Six hundred of these a year close the ends of a steel tube that keeps a rubber curtain out of a mower's flails, and give the tube its fixing. The tube is 40 mm outside with a 3 mm wall and 1,012 mm long; it sits centrally between two 4 mm side cheeks whose inner faces are 1,028 mm apart, and an M10 screw, 25 mm long, comes through each cheek on the tube's axis. When the machine pushes into a stump, about 3.6 kN bears on the middle of the tube, so each end passes 1.8 kN sideways into its cheek, in wet and dirt.

Eight millimetres are missing at each end between tube and cheek, so the plug has a head of exactly that length. The screw then clamps the head against the cheek and does not pull the cheeks inward.

A spigot 12 mm long and 33.6 mm across centres the plug in the 34 mm bore. The head is 39 mm across, which leaves a half-millimetre step to the tube's edge where the weld runs.

The M10 thread goes right through all 20 mm. The screw reaches 21 mm past the cheek, so a blind hole would stop it before it clamped. At 1.8 kN the screw sees about 31 MPa in shear.

It is a plain lathe part from S355 bar, the same steel as the tube, and the two are zinc plated together after welding.

The model, in CadQuery:

```python
"""Bar plug."""

import cadquery as cq

CURTAIN_BAR_D = 40
CURTAIN_BAR_WALL = 3
BAR_PLUG = (8, 12)

(head, spigot_length), r = BAR_PLUG, CURTAIN_BAR_D / 2
inside = r - CURTAIN_BAR_WALL - 0.2

result = (
    cq.Workplane("XY")
    .circle(r - 0.5)
    .extrude(head)
    .faces(">Z")
    .edges()
    .chamfer(0.5)
    .faces("<Z")
    .workplane(origin=(0, 0, 0))
    .circle(inside)
    .extrude(spigot_length)
    .faces("<Z")
    .edges()
    .chamfer(1)
    .faces("<Z")
    .workplane(origin=(0, 0, 0))
    .hole(2 * 5)
)
```
